- Fixed abutment for the belt tensioner in a rover's track unit; it also ties the two side plates together.
- Datum: the block's centre, midway between the plates.
- The plates' inner faces are at ±26 mm. Each is 4 mm thick, with one 9 mm hole on the cross axis for an M8 x 16 screw.
- An M10 threaded rod runs lengthwise through the centre to the idler's carrier. One nut on each side of the block sets and locks it.
- The carrier comes as near as 42 mm to the centre. A spanner reaches the nuts through slots in the plates.
- Load: 3 kN along the rod.
- Wet soil and grit. 50 a year.

The rod pushes on the middle of a short beam held at both ends: 3 kN x 52/4 = 39 N m. A 25 mm square bar keeps 14 mm of width beside the rod's hole, or 1.46 cm³, so the stress is 27 MPa in 6061. The square section also gives both nuts a flat seat, which a round bar wouldn't, and leaves 29.5 mm to the carrier for nut and spanner.

The bar is sawn to 52 mm, the distance between the plates, so its ends set their spacing. One tapping-size hole runs right through from end to end. It is tapped M8 for 16 mm from each side, enough for the 12 mm of screw that comes through a plate.

The rod's hole is 11 mm and plain. The block must not be threaded, since the rod has to slide while the nuts adjust it. Anodising protects the block from wet soil.

CAD program (build123d, mm):

```python
"""Tension block."""

from build123d import *

PITCH = {3: 0.5, 4: 0.7, 5: 0.8, 6: 1, 8: 1.25, 10: 1.5, 12: 1.75}
CLEAR = {3: 3.4, 4: 4.5, 5: 5.5, 6: 6.6, 8: 9, 10: 11, 12: 13.5}
SHORT_TAP = 16
TRACK_IN = 26
TENSION_BAR = 25
UP = (Align.CENTER, Align.CENTER, Align.MIN)


def drill(d, points, along, depth, pointed=False):
    """Holes from these points on the face of the part at hand; a blind one may end in the drill's point."""
    with Locations(*[Plane(p, z_dir=along) for p in points]):
        Cylinder(d / 2, depth, align=UP, mode=Mode.SUBTRACT)
        if pointed:
            with Locations((0, 0, depth)):
                Cone(d / 2, 0, 0.3 * d, align=UP, mode=Mode.SUBTRACT)


with BuildPart() as bar:
    Box(TENSION_BAR, TENSION_BAR, 2 * TRACK_IN)
    drill(8 - PITCH[8], [(0, 0, -TRACK_IN)], (0, 0, 1), 2 * TRACK_IN)
    for s in (-1, 1):
        drill(8, [(0, 0, s * TRACK_IN)], (0, 0, -s), SHORT_TAP)
    drill(CLEAR[10], [(-TENSION_BAR / 2, 0, 0)], (1, 0, 0), TENSION_BAR)

result = bar.part
```
